On top of a drone, a flat bar 12 mm wide and 3.04 mm thick slides out over a battery to lock it down, and this part guides the bar and holds it against lift. Heights count from the cover's top face: the bar runs 0.2 mm above it and has a slot 4.2 mm wide; the cover is 1.5 mm thick with a 4.5 mm hole; directly beneath lies a 5 mm aluminium yoke, threaded M3 right through. With the drone upside down the battery presses on the bar's tip with 20 N, which the bar's leverage makes 80 N upward here. A hand knob sweeps a radius of 29.5 mm about a centre 38 mm away. It works in rain and grit, and we need 400 a year.

The 80 N must go into the yoke and not the thin cover, and tightening must not pinch the bar. A shoulder screw does both. Its shoulder passes through the cover's hole and seats on the yoke, so the space under the head is fixed by the part.

The shoulder is 5 mm long and puts the head's underside 3.5 mm above the cover, 0.26 mm over the bar. It is 3.96 mm across in the 4.2 mm slot, loose enough for some grit. The head is 8 mm across, so it overlaps the slot by 1.9 mm each side, and is 1.2 mm high with a screwdriver slot; it stays 4.5 mm clear of the knob.

The M3 end is 5 mm long and finishes level with the yoke's underside. A groove 2.3 mm across at the shoulder lets the thread run out. It is the weakest section: 80 N on 4.2 mm² is 19 MPa. Stainless steel 303 turns well and resists rain.

The part in FreeCAD (millimetres):

```python
"""Guide stud."""

import FreeCAD as App
import Part
from FreeCAD import Vector

PIN_D = 4
PIN_PLAY = 0.04
PIN_RELIEF = (2.3, 1.1)
PIN_SLOT = (0.8, 0.7)
STUD_HEAD, STUD_L, STUD_THREAD = (8, 1.2), 5, 5


def turned(points):
    """Revolves an outline of (radius, height) about z."""
    outline = Part.makePolygon([Vector(x, 0, z) for x, z in [*points, points[0]]])
    return Part.Face(outline).revolve(Vector(0, 0, 0), Vector(0, 0, 1), 360)


def pin_outline(head, length, thread):
    """A shoulder pin from its M3 tip up to its head, whose underside is z = 0."""
    r, tip = (PIN_D - PIN_PLAY) / 2, -length - thread
    relief = [(1.5, -length - PIN_RELIEF[1]), (PIN_RELIEF[0] / 2, -length - PIN_RELIEF[1]), (PIN_RELIEF[0] / 2, -length)]
    return [(1.1, tip), (1.5, tip + 0.4), *relief, (r - 0.2, -length), (r, 0.2 - length), (r, 0), (head[0] / 2, 0),
            (head[0] / 2, head[1] - 0.4), (head[0] / 2 - 0.4, head[1])]


head = STUD_HEAD
length = STUD_L
thread = STUD_THREAD

pin = turned([(0, -length - thread), *pin_outline(head, length, thread), (0, head[1])])
slot = Part.makeBox(2 * head[0], PIN_SLOT[0], PIN_SLOT[1], Vector(-head[0], -PIN_SLOT[0] / 2, head[1] - PIN_SLOT[1]))

result = pin.cut(slot)
Part.show(result)
```
